Our gripper's fingers stay parallel because each hangs on a driven crank and on plain links beside it. Design the plain link; a gripper takes four, so 40 a year.

- Datum: the pivot on the gripper's frame. The pivot on the finger is 30 mm away, the same as on the crank.
- Both pivots are brass sleeves, Ø4.46 and 4 mm long, clamped by screws between flat faces. The link turns on them through about 50°.
- The finger leaves a lane 9 mm wide for the link.
- With the gripper's servo stalled, one link may see 27 N along its length.

Any slack shows at the fingertips, so keep it small. The pivots run dry.

Slack matters more than strength here. The eyes are printed slightly small and reamed to 4.5 mm, which leaves 0.04 mm on the sleeves. PETG runs dry on brass at this slow, short swing.

The outline is a plain slot shape, 8 mm wide, so it clears the 9 mm lane by 0.5 mm on each side. That leaves 1.75 mm beside each eye. At 3.5 mm thick, 27 N gives about 27 / 12 = 2.3 MPa there, so nothing needs reinforcing.

The thickness is also 0.5 mm less than the sleeves' length. The screws can be pulled tight on the sleeves, and the link still turns freely.

It is printed flat and solid, with the beads in the plane of the pull. Both eyes have a 0.4 mm lead-in on each side, so it fits either way up.

CAD program (build123d, mm):

```python
"""Guide link."""

from build123d import *

LEAD_IN = 0.4
CRANK_L = 30
LINK_T = 3.5
LINK_R = 4
EYE_D = 4.5
UP = (Align.CENTER, Align.CENTER, Align.MIN)
CUT = Mode.SUBTRACT


def barrel(d, z0, z1, mode=Mode.ADD):
    """A boss or a bore between two heights, at the current locations."""
    with Locations((0, 0, min(z0, z1))):
        Cylinder(d / 2, abs(z1 - z0), align=UP, mode=mode)


def seat(d, mouth, floor):
    """A bore with a lead-in chamfer at its mouth."""
    barrel(d, mouth, floor, CUT)
    with Locations(Location((0, 0, mouth), (180 if floor < mouth else 0, 0, 0))):
        Cone(d / 2 + LEAD_IN, d / 2, LEAD_IN, align=UP, mode=CUT)


def eye():
    """For a pivot sleeve, with a lead-in from both sides."""
    seat(EYE_D, 0, LINK_T)
    seat(EYE_D, LINK_T, 0)


with BuildPart() as link:
    with BuildSketch():
        with Locations((CRANK_L / 2, 0)):
            SlotCenterToCenter(CRANK_L, 2 * LINK_R)
    extrude(amount=LINK_T)
    with Locations((0, 0), (CRANK_L, 0)):
        eye()

result = link.part
```
